The digging arm of a small backhoe turns on an upright fixed pin. This part is the hub of the arm's bracket and holds its two bearings.

- Pin: 30 mm in diameter, held in two fixed lugs whose facing surfaces are 287 mm apart.
- Bearings: flanged bronze bushes, one pressed into each end. Seat 38 mm, length 40 mm including a flange 4 mm thick and 46 mm across.
- End play between the lugs: 1 to 3 mm.
- The bracket's steel side plates stand 45 mm to each side of the pin's axis, and its cross plates are joined to the outside of this part.
- Load: 39 kN sideways on each bush, in opposite directions.
- Swings 60 degrees each way in mud, and must be greased from behind without dismantling.
- 1,000 a year.

Length follows from the stack: 287 mm, less two 4 mm flanges and 2 mm of play, leaves 277 mm. The part will be welded into its bracket, so I take weldable S355 tube, 50 mm outside with an 8 mm wall. It is faced to length on the lathe. Both seats are finish-bored after welding, since two of the cross plates are welded on right over them.

The seats are 38 mm in diameter and 40 mm deep. Only 36 mm of each bush goes in, so the flange always seats first. A 6 mm wall is left round the bush. The load presses on the seat with 39,000 / (38 x 36) = 29 MPa, which is low for this steel.

Between the seats the tube keeps its 34 mm bore. That leaves a 2 mm space all round the pin, which stores grease and feeds both bushes. One M6 hole at mid-length, facing the rear, takes the grease nipple.

The model, in CadQuery:

```python
"""Swing sleeve."""

import cadquery as cq

SOCKET = (50, 50, 4)
SAG = 1
HINGE_BUSH = (50, 16)
WHEEL_Z = 255
FRONT_SOCKET_Z = WHEEL_Z - SAG
LOWER_LUG_Z = FRONT_SOCKET_Z + SOCKET[1] / 2
UPPER_LUG_Z = 582
SLEEVE, BEARING_BUSH = (50, 8), (38, 40, 46, 4)  # tube; solid bronze bush: seat, length, flange, its thickness
SLEEVE_Z = LOWER_LUG_Z + HINGE_BUSH[1] + BEARING_BUSH[3]
SLEEVE_L = UPPER_LUG_Z - 2 - BEARING_BUSH[3] - SLEEVE_Z

sleeve = (
    cq.Workplane("XY")
    .circle(SLEEVE[0] / 2)
    .circle(SLEEVE[0] / 2 - SLEEVE[1])
    .extrude(SLEEVE_L)
)
for end in ("<Z", ">Z"):
    sleeve = sleeve.faces(end).workplane(origin=(0, 0, 0)).hole(BEARING_BUSH[0], BEARING_BUSH[1])

sleeve = sleeve.cut(
    cq.Workplane("YZ", origin=(-SLEEVE[0] / 2, 0, SLEEVE_L / 2))
    .circle(6 / 2)
    .extrude(2 * SLEEVE[1])
)

result = sleeve
```
